- The conductor of a 3 kW induction motor's rotor: bars through a steel core, joined at both ends. It also stirs the air inside the closed motor and carries the balance weights.
- Datum: shaft axis and the core's end faces, 110 mm apart.
- Core: 20 closed slots of 106 mm², twisted by 15 degrees from end to end.
- Shaft: up to 40 mm diameter beside the core.
- Room at each end: 48 mm radius, as the rotor slides in through the stator's bore, and up to 36 mm from the core, where a bearing hub begins.
- Balance weights: M5 washers, as many as each rotor needs.
- Turns at 2870 rpm either way. Peak torque 37 N m.
- Our die-casting cell runs one general-purpose housing alloy, with about half the conductivity of pure aluminium. It won't be changed over.
- 20,000 a year.

With 20 bars a rotor, separate copper bars would mean inserting and brazing 400,000 a year. The cage is therefore die cast through the core in one shot, in A380, the alloy the cell runs. The price is rotor loss, about 140 W by estimate, where pure aluminium would lose half.

An end ring carries 1 / (2 sin 9°) = 3.2 times the current of a bar, so its section is about 315 mm², three times a bar's. As a plain ring 26 mm wide this would be 12 mm thick and hard to cast sound. An L section does it with 8 mm walls: a flat from 21 to 47 mm radius, and a lip that reaches 23 mm from the core.

Ten straight paddles on each ring stir the air equally in both directions. Between them stand ten bosses at 39 mm radius, 10 mm in diameter and 7 mm high, for the balance washers. Rings, paddles and bosses taper away from the core, so the die can open.

Thin pegs, peened over their washers, would save the screws but won't do in this alloy. Peening spreads a peg from about 4.3 to 7.2 mm, which stretches the head's rim by some 70%, and A380 breaks at about 3%: the head would crack, and a washer could come loose in the running motor. So where a rotor needs washers, a boss is drilled and tapped M5, 10 mm deep, and an M5 x 10 screw with thread locker holds up to three of them. The screw's mass counts in the balancing. It is that of about seven washers, so for a smaller correction the opposite boss takes a screw too, with fewer washers. The model below has one tapped boss at each end.

CAD program (CadQuery, mm):

```python
"""Cage. The shaft axis is z, and z = 0 lies midway between the core's end faces."""

from math import cos, radians, sin
import cadquery as cq

CORE_L = 110
SLOTS = 24
BARS = 20
SKEW = 360 / SLOTS
BAR_IN, BAR_OUT, ROTOR_TOOTH = 28, 42.9, 5.8
RING_IN, RING_OUT, RING_H, PADDLES, PADDLE_H = 21, 47, 8, 10, 15
BOSS_AT, BOSS_D, BOSS_H, BOSS_THREAD = 39, 10, 7, 10  # bosses for balance washers, with M5 threads
GATE_W, GATE_H = 14, 5.5
BALANCE_BOSS = (0, BOSS_AT, CORE_L / 2 + RING_H + BOSS_H)  # the washers' seat


def block(origin, length, width, radius, height, draft):
    """A drafted block with round corners that stands on a plane."""
    base = cq.Sketch().rect(length, width).vertices().fillet(radius)
    return cq.Workplane("XY", origin=origin).placeSketch(base).extrude(height, taper=draft)


def rotor_bars():
    """Drop-shaped bars between parallel teeth, skewed by one stator slot."""
    flank = radians(180 / BARS)
    big, small = (r * sin(flank) - ROTOR_TOOTH / 2 for r in (BAR_OUT, BAR_IN))
    (x0, y0), (x1, y1) = ((r - radius * sin(flank), radius * cos(flank)) for r, radius in ((BAR_OUT, big), (BAR_IN, small)))
    bar = (
        cq.Workplane("XY", origin=(0, 0, -CORE_L / 2))
        .moveTo(x0, -y0)
        .threePointArc((BAR_OUT + big, 0), (x0, y0))
        .lineTo(x1, y1)
        .threePointArc((BAR_IN - small, 0), (x1, -y1))
        .close()
        .twistExtrude(CORE_L, SKEW)
    )
    bars = cq.Workplane("XY")
    for i in range(BARS):
        bars.add(bar.rotate((0, 0, 0), (0, 0, 1), i * 360 / BARS))
    return bars


def end_ring():
    """One end of the cage, with its paddles and the bosses for balance washers."""
    face, top = CORE_L / 2, CORE_L / 2 + RING_H
    # an L section, as a solid ring of this area is too thick to cast sound
    ring = (
        cq.Workplane("XZ")
        .polyline([
            (RING_IN, face), (RING_OUT, face), (RING_OUT - 0.5, top), (RING_IN + RING_H, top),
            (RING_IN + RING_H - 0.4, top + PADDLE_H), (RING_IN + 0.6, top + PADDLE_H),
        ])
        .close()
        .revolve(360, (0, 0, 0), (0, 1, 0))
        .edges("%CIRCLE and (not <Z)")
        .fillet(1)
    )
    gate = block((RING_OUT - 4, 0, face), 8, GATE_W + 2, 1, GATE_H + 0.5, 0.6)  # flat on which the gate is sheared off

    paddle = block((0, 0, 0), 21, 3.5, 1.2, PADDLE_H - 1.5, 2).val()
    paddles = (
        cq.Workplane("XY", origin=(0, 0, top))
        .polarArray((RING_IN + RING_OUT) / 2, 0, 360, PADDLES)
        .eachpoint(lambda loc: paddle.moved(loc), True)
    )
    boss = cq.Solid.makeCone(BOSS_D / 2, BOSS_D / 2 - 0.2, BOSS_H)
    bosses = (
        cq.Workplane("XY", origin=(0, 0, top))
        .polarArray(BOSS_AT, 180 / PADDLES, 360, PADDLES)
        .eachpoint(lambda loc: boss.moved(loc), True)
    )
    return ring.union(gate).union(paddles).union(bosses)


# tapped M5 for the screw that holds the washers; which bosses, and how many, differs from rotor to rotor
balance_thread = cq.Workplane("XY", origin=BALANCE_BOSS).circle(2.5).extrude(-BOSS_THREAD)

cage = (
    end_ring()
    .cut(balance_thread)
    .mirror("XY", union=True)
    .union(rotor_bars())
)

result = cage
```
